Design the moving element of a one-way valve for a plunger pump. The same part serves inlet and discharge, six to a machine, 18,000 a year.

Heights are from the seat's flat face, which has an 8 mm hole and is flat out to 11.6 mm diameter. Ribs around it leave a 12 mm guide bore. A fixed 4 mm stop pin ends 5 mm above the seat. A spring of 0.6 mm wire, 8 mm outside, bears on the part from a ledge 11 mm above the seat. The part opens and shuts 29 times a second in tap water, and holds 138 bar when shut. Open, it should throttle no more than the hole does.

A flat disc suits a flat seat and needs no angular alignment. It is turned from stainless 303, and the sealing face is cut in a second set-up.

To pass as much as the 8 mm hole, the gap round its rim must be a quarter of the diameter, 2 mm. The stop is 5 mm up, so the part is 3 mm tall overall: a 1.5 mm disc with a hub on top. The hub is 6.4 mm across, which centres the spring's 6.8 mm inside diameter, and its end is chamfered.

The disc is 11.6 mm across. It covers the whole seat face and has 0.2 mm of clearance all round in the guide. Shut at 138 bar, it presses on the seat with about 26 MPa. Even without the hub's stiffness, a 1.5 mm disc over an 8 mm hole bends to about 121 MPa, so the thin rim is enough and keeps the moving mass low.

The model, in CadQuery:

```python
"""Valve."""

import cadquery as cq

VALVE_T = 1.5
VALVE = [(11.6, 0), (11.6, VALVE_T), (6.4, VALVE_T), (6.4, 2.7), (5.8, 3)]


def spindle(points):
    """Revolves an outline of (diameter, z) about the Z axis, solid to the axis."""
    outline = [(0, points[0][1]), *[(d / 2, z) for d, z in points], (0, points[-1][1])]
    return cq.Workplane("XZ").polyline(outline).close().revolve(360, (0, 0), (0, 1))


result = spindle(VALVE)
```
